Each end of a small linear actuator hangs in a fork, and this pin joins them. The same pin must serve both ends, so 2,400 are needed a year.

Each fork has two plain plastic bushes, bore 6 mm and outside 8 mm. Over their outer ends they measure 30.5 mm; between their inner flanges 22.5 mm. The actuator's eye is 22 mm wide with a 6 mm hole.

The load is 380 N at most, in both directions. One end swings through about 63° several times a minute, the other through a few degrees. Parts run in a dry room with a little grease nearby. A service technician must be able to take the pin out with hand tools and use it again.

A headed pin with a groove for an E-clip goes in from one side and comes out again with a screwdriver. It is turned from free-cutting steel bar, which suits 2,400 small pieces, and phosphated.

The shank is 5.95 mm, for 0.05 mm of play in the 6 mm bores. Bending decides the strength: 190 N a side, 7.75 mm between the centre of a bush and that of half the eye, makes 1,470 N mm, or 71 N/mm². That is low for this steel.

The grip under the head is 31.5 mm against 30.5 over the bushes, so the fork is never pinched. The head is 11 mm across and 2 mm thick, too large to follow the pin into the 8 mm bush seat. The groove is 5 mm in diameter and 0.75 mm wide, and lies outside the bushes, where no bending reaches it. A chamfered tip finds the bores.

The part in CadQuery (millimetres):

```python
"""Clevis pin."""

import cadquery as cq

PIVOT_PLAY = 0.05
PIN_D = 6
PIN_HEAD = 11
PIN_HEAD_H = 2
PIN_GRIP = 31.5
PIN_GROOVE, PIN_GROOVE_W, PIN_END = 5, 0.75, 2.6  # for an E-clip DIN 6799 5

r, tip = (PIN_D - PIVOT_PLAY) / 2, -PIN_GRIP - PIN_END
pin = (
    cq.Workplane("XZ")
    .polyline([
        (0, tip),
        (r - 0.5, tip),
        (r, tip + 0.5),
        (r, 0),
        (PIN_HEAD / 2, 0),
        (PIN_HEAD / 2, PIN_HEAD_H - 1),
        (PIN_HEAD / 2 - 1, PIN_HEAD_H),
        (0, PIN_HEAD_H),
    ])
    .close()
    .revolve(360, (0, 0, 0), (0, 1, 0))
)
groove = (
    cq.Workplane("XY", origin=(0, 0, -PIN_GRIP))
    .circle(PIN_D)
    .circle(PIN_GROOVE / 2)
    .extrude(-PIN_GROOVE_W)
)

result = pin.cut(groove)
```
